- Closes the rear of a hollow actuator over its encoder, and holds a fixed tube through which cables pass.
- Datum: the brake's rear face, z = 0, rearward positive; angles seen from the output side.
- Brake: 117.4 mm outside, with a spigot 101.96 mm across that stands 0.8 mm out to the rear and centres the cap. Three M3 screws on a 110 mm circle, at 60, 180 and 300°, go through cap and brake into the frame.
- Encoder disc and shaft turn inside, up to z = 7.3.
- Tube: 38 mm outside, 1 mm wall, rear end at z = 11.
- Plugs go in from the rear: encoder at 45 mm radius, 90°, through an opening of 19.6 × 7 mm; motor at 46.5 mm, -60°; brake at 46.5 mm, -120°, into a socket of 7.2 × 5.8 mm that reaches z = 10. The motor's socket, 8 × 10 mm, is loose on its leads. It has ears that end at z = 8, and must be kept from backing out.
- The finished actuator is lowered through a 118 mm bore.
- Needed: 200 a year.

The cap is a shallow cup, turned from 6061 with three milled windows. At 200 a year a casting tool wouldn't pay for a part this simple.

It is 117.4 mm across, so it follows the brake through the 118 mm bore. The 2 mm floor has its inside at z = 8. That leaves 0.7 mm behind the turning disc, and the floor bears on the ears of the motor's socket, which needs no screws of its own. The rim is 7.7 mm thick because the three long M3 screws pass through it.

In the middle a 44 mm hub stands 3 mm out to the rear. Its 38.1 mm socket takes the tube 3 mm deep for bonding, and a lip covers the tube's cut end. The lip's mouth is rounded to a 1.5 mm radius, as a chamfer of that size would leave two edges of 135° that cables can rub on.

The part in build123d (millimetres):

```python
"""Waist encoder cap, in the actuator's frame: the brake's rear face, the brief's z = 0, lies at z = -46 here, and rearward is -z."""

import math
from collections import namedtuple
from dataclasses import dataclass
from build123d import *

PITCH = {2: 0.4, 2.5: 0.45, 3: 0.5, 4: 0.7, 5: 0.8, 6: 1, 8: 1.25, 10: 1, 12: 1, 14: 1, 20: 1.5}
CLEARANCE = {2: 2.4, 2.5: 2.9, 3: 3.4, 4: 4.5, 5: 5.5, 6: 6.6}
LEAD_IN = 0.5
EDGE = 0.3
PILOT = 2
Sensor = namedtuple("Sensor", "pole tracks package")  # width of a pole, from master to nonius track, side of the chip
SENSORS = {"iC-MU": Sensor(1.28, 3.6, 5), "iC-MU150": Sensor(1.5, 3.6, 5), "iC-MU200": Sensor(2, 4, 7)}


@dataclass(frozen=True)
class Actuator:
    """One size of hollow actuator. Its axis is z, the output looks along +z, and z = 0 is the face that it is bolted down on."""
    name: str
    od: float
    body: float
    flange: float
    web: float
    bolt: float
    bolts: int
    bolt_circle: float
    gear_size: int
    gear_length: float
    output_d: float
    output_circle: float
    output_screws: int
    wave_d: float
    wave_width: float
    shaft: float
    bore: float
    tube_wall: float
    collar_d: float
    collar: float
    plug_circle: float
    small_screw: float
    bearing: str
    bearing_od: float
    bearing_width: float
    seal_od: float
    seal_width: float
    stator_od: float
    rotor_od: float
    stack: float
    winding: float
    brake_length: float
    watts: int
    rpm: int
    amps: float
    wire: str
    brake_torque: float
    gear_grams: int
    sensor: str
    pole_pairs: int

    pin = property(lambda a: min(a.bolt, 5))
    pin_angle = property(lambda a: 180 / a.bolts)
    gear_face = property(lambda a: a.flange + a.gear_length)
    output = property(lambda a: a.gear_face + CARRIER)
    ring_top = property(lambda a: a.gear_face - PILOT - 1 - a.bolt)
    collar_top = property(lambda a: a.gear_face - 1 - a.wave_width)
    hub_od = property(lambda a: a.bearing_od + 4)
    hub_front = property(lambda a: a.collar_top - a.collar - 1)
    hub_rear = property(lambda a: CORE_FRONT - 4)
    rear_seat = property(lambda a: a.hub_rear + a.bearing_width + BEARING_GAP)
    seal_seat = property(lambda a: a.hub_front - a.bearing_width - 0.5 - a.seal_width)
    nose = property(lambda a: a.gear_face - 0.5)
    land_d = property(lambda a: a.shaft - LAND_RELIEF)
    yoke_bore = property(lambda a: a.shaft - 1.5)
    tail_d = property(lambda a: a.shaft - 2)
    core_rear = property(lambda a: CORE_FRONT - a.stack)
    yoke_od = property(lambda a: a.hub_od + 4)
    frame_rear = property(lambda a: a.core_rear - a.winding - 2)
    lining_front = property(lambda a: a.frame_rear - 1)
    yoke_rear = property(lambda a: a.lining_front - LINING - 1)
    brake_rear = property(lambda a: a.frame_rear - a.brake_length)
    board_seat = property(lambda a: a.brake_rear - 1.5)
    disc_face = property(lambda a: a.board_seat - BOARD_THICKNESS - SENSOR_HEIGHT - AIR_GAP)
    shaft_rear = property(lambda a: a.disc_face - DISC_THICKNESS)
    track_r = property(lambda a: a.pole_pairs * SENSORS[a.sensor].pole / math.pi)
    sensor_r = property(lambda a: a.track_r - SENSORS[a.sensor].tracks / 2)
    disc_d = property(lambda a: round(2 * a.track_r + 3.6))
    rear = property(lambda a: a.brake_rear - CAP_HEIGHT)
    tie_circle = property(lambda a: (a.body + a.stator_od) / 2)
    board_r = property(lambda a: a.stator_od / 2 - 1)
    board_bore = property(lambda a: round(2 * a.sensor_r - 1.4 * SENSORS[a.sensor].package))
    board_spread = property(lambda a: math.degrees(BOARD_ARC / (a.board_r - BOARD_HOLE_INSET)))
    socket_r = property(lambda a: a.stator_od / 2 - 4.5)
    tube_od = property(lambda a: a.bore - 1)
    tube_length = property(lambda a: a.gear_face + BUSH_SOCKET - 0.5 - (a.rear - 1))
    abutment = property(lambda a: a.shaft / 2 + 1)
    bush_d = property(lambda a: a.bore + 5)
    bush_flange_d = property(lambda a: a.shaft + 3)
    grease_circle = property(lambda a: a.wave_d - 2)
    fixed_pin = property(lambda a: circle_of(a.bolt_circle, 1, a.pin_angle))
    output_spots = property(lambda a: circle_of(a.output_circle, a.output_screws, OUTPUT_SCREW_ANGLE))
    output_pin = property(lambda a: circle_of(a.output_circle, 1, OUTPUT_PIN_ANGLE))
    grease_spots = property(lambda a: circle_of(a.grease_circle, 2, GREASE_ANGLE))


WAIST = Actuator("Waist", od=142, body=118, flange=10, web=5, bolt=6, bolts=8, bolt_circle=131,
                 gear_size=32, gear_length=42, output_d=112, output_circle=98, output_screws=8, wave_d=80, wave_width=13,
                 shaft=45, bore=39, tube_wall=1, collar_d=62, collar=7, plug_circle=54, small_screw=3,
                 bearing="6809", bearing_od=58, bearing_width=7, seal_od=55, seal_width=4,
                 stator_od=102, rotor_od=72, stack=20, winding=5, brake_length=18,
                 watts=750, rpm=3700, amps=4.4, wire="AWG20", brake_torque=2, gear_grams=2950, sensor="iC-MU150", pole_pairs=64)
CORE_FRONT = -1
AIR_GAP = 0.4
LINING = 3
CAP_HEIGHT = 10
CAP_WALL = 2
CAP_HUB = 3
BUSH_SOCKET = 3
CARRIER = 2
OUTPUT_SCREW_ANGLE, OUTPUT_PIN_ANGLE, GREASE_ANGLE = 15, 168, 90
LAND_RELIEF = 0.2
BEARING_GAP = 0.5  # each side of the rear bearing's inner ring, to the frame and to the yoke
LEAD_SOCKET = (8, 10, 1.7)
BOARD_THICKNESS = 1.6
BOARD_ARC = 44
BUS_INSET, BOARD_HOLE_INSET = 5, 4  # from the board's rim
SENSOR_HEIGHT, DISC_THICKNESS = 1, 2
BUS_ANGLE, MOTOR_ANGLE, BRAKE_ANGLE = 90, -60, -120


def polar(radius, angle):
    return radius * math.cos(math.radians(angle)), radius * math.sin(math.radians(angle))


def circle_of(diameter, count, start=0):
    return [polar(diameter / 2, start + 360 * k / count) for k in range(count)]


def level(z, way=1):
    """A face square to z that looks up or down."""
    return Plane((0, 0, z), x_dir=(1, 0, 0), z_dir=(0, 0, way))


def broken(points, rounded=False):
    """A polygon; a third number chamfers that corner, or rounds it."""
    with BuildSketch() as sketch:
        with BuildLine():
            Polyline(*[p[:2] for p in points], close=True)
        make_face()
        for x, y, size in (p for p in points if len(p) == 3):
            (fillet if rounded else chamfer)(sketch.vertices().sort_by_distance((x, y, 0))[0], size)
    return sketch.face()


def half_section(points, rounded=False):
    """The (radius, z) outline of a round piece."""
    return Plane.XZ * broken(points, rounded)


@dataclass
class Cut:
    """Round features sunk from a plane that looks out of the metal.
    drill, "tap through" and "ream through" pass a wall; tap, ream and "ream to depth" are blind; spot has a flat floor; bore and seat (H7) open out a cast hole of diameter core.
    way: how deep a blind thread's drill goes, if not the usual run-out; point: the angle of its tip."""
    kind: str
    plane: Plane
    d: float
    depth: float
    spots: tuple = ((0, 0),)
    core: float = 0
    way: float = 0
    point: float = 140

    places = property(lambda c: [c.plane.location * Pos(x, y) for x, y in c.spots])
    drill = property(lambda c: c.d - PITCH[c.d] if "tap" in c.kind else round(c.d - 0.2, 1) if "ream" in c.kind else c.d)
    drilled = property(lambda c: c.way or c.depth + (2.5 * PITCH[c.d] if c.kind == "tap" else 1 if c.kind == "ream" else 0))


def machine(cuts):
    """Takes the features out of the part that is being built."""
    for cut in cuts.values():
        r, outline = cut.d / 2, [(0, 0), (cut.d / 2, 0)]
        if cut.kind == "seat":
            outline[1:] = [(r + LEAD_IN, 0), (r, -LEAD_IN)]
        outline.append((r, -cut.depth))
        if cut.kind in ("tap", "ream"):
            outline += [(cut.drill / 2, -cut.depth), (cut.drill / 2, -cut.drilled), (0, -cut.drilled - cut.drill / 2 / math.tan(math.radians(cut.point / 2)))]
        else:
            outline.append((0, -cut.depth))
        with Locations(*cut.places):
            add(Solid.revolve(Face(Wire.make_polygon([(x, 0, z) for x, z in outline])), 360, Axis.Z), mode=Mode.SUBTRACT)


def cap_section(a):
    tube, hub, inside = (a.tube_od + 0.1) / 2, a.tube_od / 2 + 3, a.rear + CAP_WALL
    return half_section([
        (tube, inside, EDGE), (a.stator_od / 2, inside), (a.stator_od / 2, a.brake_rear, EDGE), (a.body / 2 - 0.3, a.brake_rear, EDGE), (a.body / 2 - 0.3, a.rear, EDGE),
        (hub, a.rear), (hub, a.rear - CAP_HUB, 1), (tube - a.tube_wall, a.rear - CAP_HUB), (tube - a.tube_wall, a.rear - 1), (tube, a.rear - 1)])


def cap_windows(a):
    """Centre, heading, length, width and corner of the windows for the three plugs."""
    width, length, corner = LEAD_SOCKET
    return [(polar(r, angle), angle + 90, *size) for r, angle, *size in (
        (a.board_r - BUS_INSET, BUS_ANGLE, 19.6, 7, 2), (a.socket_r, MOTOR_ANGLE, length + 0.2, width + 0.2, corner + 0.1), (a.socket_r - 0.3, BRAKE_ANGLE, 12, 8, 2.5))]


def cap_cuts(a):
    return {"tie screw holes": Cut("drill", level(a.rear, -1), CLEARANCE[a.small_screw], CAP_HEIGHT, circle_of(a.tie_circle, 3, 60))}


a = WAIST

with BuildPart() as cap:
    revolve(cap_section(a), Axis.Z)
    mouth = cap.edges().filter_by(GeomType.CIRCLE).group_by(Axis.Z)[0].sort_by(SortBy.LENGTH)[0]
    fillet(mouth, 1.5)  # cables rub here, and a chamfer would leave them two edges
    with BuildSketch(level(a.rear)):
        for centre, heading, *size in cap_windows(a):
            with Locations(centre):
                RectangleRounded(*size, rotation=heading)
    extrude(amount=CAP_WALL + 0.5, mode=Mode.SUBTRACT)
    machine(cap_cuts(a))

result = cap.part
```
